One bracket carries the whole wire feed on the front of our nail machine. Datum: x ahead of the front beam's face; y across and z up from the wire.

- Beam (y/z): 8 mm dowels at -150/-70 and 92/-84; M10 threads at -133/-96, -105/-40, -214/-102, 92/-65 and 92/-102.
- Rocker: hub 54 across, z -25 to 15, on an upright 25 mm pin at x 50, y -135. It swings 31°; one arm reaches back into the beam, the other over the wire's carriage.
- Carriage: runs along x on a level way at z -43, between two gibs. Their M8 screws stand at x 18, 72 and 140, y ±55. The near gib must be adjustable.
- Straightener: upright face at x 172, M12 at y ±50, z -78. It weighs an estimated 25 kg, centred 310 further out.
- Drip tray: hangs below on two M6 screws, one into the near side (y -193) at x 50, z -104, the other up into the underside (z -120) at x 100, y 50.

Feeding takes 1 kN, 763 times a minute. 120 a year.

Way, rocker pivot and straightener have to stay in line with each other, so I put them on one casting. At 120 a year a pattern pays. GJL-300 is sand-cast with a core for the rocker's room, then milled from three sides.

The rocker's pin carries the link's and the carriage's forces together, about √(1.2² + 1.0²) = 1.6 kN. It is held in bosses above and below the hub, so it can't lean. The room between them opens toward the beam and the wire, where the two arms pass.

Under the way lies a 24 mm thick deck. Below it the nose is hollow and open at the bottom, which saves iron and needs no closed core; its walls have 1.5° of draft.

Two of the M10 screws run through the whole tower, the other three through a 14 mm flange. Dowels fix the position on the beam. A small lug beside the way holds the bolt that sets the near gib up to the carriage.

CAD program (CadQuery, mm):

```python
"""Feed bracket.

Here x runs toward the beam, whose face lies at x = -440; the brief counts x the other way, forward from that face. y and z are the brief's.
"""

import math
import cadquery as cq

DRAFT, CAST_R = 1.5, 6  # cast hollows: degrees, and the radius round their floors
PITCH = {3: 0.5, 4: 0.7, 5: 0.8, 6: 1, 8: 1.25, 10: 1.5, 12: 1.75, 16: 2}
CLEAR = {3: 3.4, 4: 4.5, 5: 5.5, 6: 6.6, 8: 9, 10: 11, 12: 13.5, 16: 17.5}
BEAM_X = -440
ROCKER_AT = (-490, -135)
ROCKER_Z = (-25, 15)
ROCKER_PIN_D = 25
ROCKER_HUB = 54
BRACKET_R, BRACKET_Z, BRACKET_FLANGE, BRACKET_LUG = 58, (-120, 32), 14, (-232, -84)
BRACKET_DOWELS, TOWER_FLOOR = [(-150, -70), (92, -84)], -52
NOSE_X, NOSE_Y, WAY_Z = -612, 70, -43
BRACKET_LONG, BRACKET_SHORT = [(-133, -96), (-105, -40)], [(-214, -102), (92, -65), (92, -102)]
FEED_GIB_Y = 55
FEED_GIB_SCREWS = (-580, -512, -458)
GIB_LUG_X = (-592, -554)
GIB_LUG_Y = (-75, -63)
GIB_LUG_TOP = -20
GIB_BOLT = (-566, -31)
PLATE_FLANGE_SCREWS = [(-50, -78), (50, -78)]
NEAR_STRAP, FAR_STRAP = (-490, -104), (-540, 50)


def outline(corners):
    """A polygon; a third number rounds its corner."""
    points = [c[:2] for c in corners]
    sketch = cq.Sketch().polygon(points + points[:1])
    for u, v, r in (c for c in corners if len(c) > 2):
        sketch = sketch.vertices(cq.selectors.NearestToPointSelector((u, v, 0))).fillet(r).reset()
    return sketch


def prism(plane, corners, span):
    """The span is measured along the plane's normal."""
    return cq.Workplane(plane).workplane(offset=span[0]).placeSketch(outline(corners)).extrude(span[1] - span[0])


def room(corners, floor, mouth):
    """The sand of a cast hollow, with draft toward its mouth. Its corners hold at the floor."""
    return (
        cq.Workplane("XY", origin=(0, 0, floor))
        .placeSketch(outline(corners))
        .extrude(mouth - floor, taper=-DRAFT)
        .faces(">Z")
        .edges()
        .fillet(CAST_R)
    )


def bores(plane, d, span, places):
    """The span is measured along the plane's normal, so it runs toward -Y on XZ."""
    return cq.Workplane(plane).workplane(offset=span[0]).pushPoints(places).circle(d / 2).extrude(span[1] - span[0])


def tapped(plane, d, span, places):
    """Blind threads from span[0] to span[1]; the core hole goes three pitches further."""
    core = (span[1], span[1] + math.copysign(3 * PITCH[d], span[1] - span[0]))
    return bores(plane, d, span, places).union(bores(plane, round(d - PITCH[d], 1), core, places))


BRACKET_FRONT, BRACKET_SIDE, BRACKET_WALL, BRACKET_BACK = ROCKER_AT[0] - BRACKET_R, ROCKER_AT[1] - BRACKET_R, -92, BEAM_X - BRACKET_FLANGE
BRACKET_TOWER = [(BRACKET_FRONT, BRACKET_WALL, 5), (BRACKET_FRONT, BRACKET_SIDE, BRACKET_R), (BRACKET_BACK, BRACKET_SIDE, 8), (BRACKET_BACK, BRACKET_SIDE - 10), (BEAM_X, BRACKET_SIDE - 10)]
BRACKET_NOSE = [(BEAM_X, 110), (BRACKET_BACK, 110), (BRACKET_BACK, NOSE_Y, 8), (NOSE_X, NOSE_Y), (NOSE_X, -NOSE_Y), (GIB_LUG_X[0] - 10, -NOSE_Y, 5),
                (GIB_LUG_X[0] - 3, GIB_LUG_Y[0], 5), (BRACKET_FRONT + 14, GIB_LUG_Y[0], 8), (BRACKET_FRONT + 14, BRACKET_WALL, 5)]


def rocker_room(reach):
    """The cored room and its window, less the bosses for the rocker's hub; reach: how far they run on into the open."""
    (x, y), (low, high) = ROCKER_AT, ROCKER_Z
    window = (
        cq.Workplane("YZ")
        .rect(52, 39)
        .extrude(BRACKET_R + reach)
        .edges("|X")
        .fillet(6)
        .rotate((0, 0, 0), (0, 0, 1), 228)
        .translate((x, y, (low + high) / 2))
    )
    plan = [(x - 40, y - 41, 34), (BEAM_X + reach, y - 41), (BEAM_X + reach, BRACKET_WALL + reach), (x - 40, BRACKET_WALL + reach)]
    return (
        prism("XY", plan, (low - 3, high + 3))
        .cut(bores("XY", ROCKER_HUB, (low - 3, low), [ROCKER_AT]))
        .cut(bores("XY", ROCKER_HUB, (high, high + 3), [ROCKER_AT]))
        .faces("<Z or >Z")
        .edges()
        .fillet(2.5)
        .union(window)
    )


def bracket_hollows():
    """They lighten the nose and the tower from below"""
    (x, y), mouth = ROCKER_AT, BRACKET_Z[0] - 10
    nose = [(NOSE_X + 36, -45, 15), (BRACKET_BACK - 12, -45, 15), (BRACKET_BACK - 12, 40, 15), (NOSE_X + 36, 40, 15)]
    tower = [(x - 30, y - 36, 30), (BRACKET_BACK - 8, y - 36, 15), (BRACKET_BACK - 8, -NOSE_Y - 6, 15), (x - 30, -NOSE_Y - 6, 15)]
    return [room(plan, floor, mouth) for plan, floor in ((nose, WAY_Z - 24), (tower, TOWER_FLOOR))]


(low, high), front, side, flange = BRACKET_Z, BRACKET_FRONT, BRACKET_SIDE, BRACKET_BACK

foot = [(side, low), (BRACKET_LUG[0], low, 17), (*BRACKET_LUG, 17), (side - 10, BRACKET_LUG[1], 10), (side - 10, WAY_Z), (side, WAY_Z)]
gib_lug = (
    cq.Workplane("XY")
    .box(GIB_LUG_X[1] - GIB_LUG_X[0], GIB_LUG_Y[1] - GIB_LUG_Y[0], GIB_LUG_TOP - WAY_Z, centered=False)
    .translate((GIB_LUG_X[0], GIB_LUG_Y[0], WAY_Z))
)

bracket = (
    prism("XY", BRACKET_TOWER + BRACKET_NOSE, (low, WAY_Z))
    .union(prism("XY", [*BRACKET_TOWER, (BEAM_X, BRACKET_WALL)], (WAY_Z, high)))
    .union(prism("YZ", foot, (flange, BEAM_X)))
    .union(gib_lug)  # its bolt sets the near gib up to the carriage
    .cut(bores("XZ", 8, (-GIB_LUG_Y[0], -GIB_LUG_Y[1]), [GIB_BOLT]))
)

for hollow in (rocker_room(10), *bracket_hollows()):
    bracket = bracket.cut(hollow)

bracket = (
    bracket
    .cut(bores("XY", ROCKER_PIN_D, (TOWER_FLOOR, high), [ROCKER_AT]))
    .cut(bores("XY", ROCKER_PIN_D + 2, (high - 1.5, high), [ROCKER_AT]))  # leads the pin in, and clears its fillet
    .cut(bores("YZ", CLEAR[10], (front, BEAM_X), BRACKET_LONG))
    .cut(bores("YZ", 18, (front, front + 11), BRACKET_LONG))
    .cut(bores("YZ", CLEAR[10], (flange, BEAM_X), BRACKET_SHORT))
    .cut(bores("YZ", 18, (flange - 8, flange + 7), BRACKET_SHORT))
    .cut(bores("YZ", 8, (BEAM_X - 16, BEAM_X), BRACKET_DOWELS))
    .cut(tapped("YZ", 12, (NOSE_X, NOSE_X + 24), PLATE_FLANGE_SCREWS))
    .cut(tapped("XY", 8, (WAY_Z, WAY_Z - 17), [(u, v) for u in FEED_GIB_SCREWS for v in (-FEED_GIB_Y, FEED_GIB_Y)]))
    .cut(tapped("XZ", 6, (-side, -side - 12), [NEAR_STRAP]))
    .cut(tapped("XY", 6, (low, low + 12), [FAR_STRAP]))
)

result = bracket
```
